When the owner lets go of the key, this wheel and its click must hold a clock's wound mainspring. It slips over the winding arbor's square, 3.5 mm across flats with the corners turned to 4.45 mm. Take the arbor's axis as the datum. The click pivots at x = 7, y = 9.5 mm; its nose meets the wheel on the x axis, reaches in to a radius of 6.1 mm, and can lift by 1.3 mm. A light spring presses it inward. Winding is clockwise, seen from the front. The arbor may run back by no more than 20 degrees on release. Allow for 1 N m on the arbor. A bridge over the wheel leaves a space 1.7 mm high and 7.5 mm in radius. Yearly need: 600.

With 24 teeth the wheel runs back 15 degrees at most. The arbor runs back further, as it first turns through its play in the square hole. In a 3.65 mm hole that would be 6.5 degrees, which makes 21.5 degrees, 1.5 more than allowed. The outer radius is 7 mm and the roots lie at 6 mm, so the nose has room below it and needs to lift only 0.9 mm.

The holding faces are radial. The click is pushed along y at a radius under 7 mm, on the wheel's side of its pivot, so the load draws the nose in instead of throwing it out.

At the root, 1 N m makes 167 N. A tooth is 1.57 mm long there and 1.5 mm thick, which gives 71 MPa in shear. C45 steel carries that easily; it is hardened against wear from the click.

The flat shape is cut by laser from 1.5 mm sheet, leaving 0.2 mm of height free under the bridge. The square hole is 3.55 mm, and may come out at 3.6 mm at most. The arbor then has 2.1 degrees of play and runs back 17.1 degrees, or 19.3 at the upper limit, and the wheel still slips on by hand.

The model, in OpenSCAD:

```openscad
// Ratchet.

$fn = 96;

LEVER_T = 1.5;
WINDING_SQUARE = 3.5;
RATCHET_R = 7;
RATCHET_TEETH = 24;

eps = 0.01;

function polar(r, angle) = [r * cos(angle), r * sin(angle)];

pitch = 360 / RATCHET_TEETH;
teeth = [
    for (i = [0 : RATCHET_TEETH - 1])
        for (p = [[RATCHET_R, -1.5], [RATCHET_R, 0], [RATCHET_R - 1, 0]])
            polar(p[0], pitch * i + p[1])
];

module ratchet() {
    difference() {
        linear_extrude(height = LEVER_T)
            polygon(teeth);
        translate([0, 0, LEVER_T / 2])
            cube([WINDING_SQUARE + 0.05, WINDING_SQUARE + 0.05, LEVER_T + 2 * eps], center = true);
    }
}

ratchet();
```
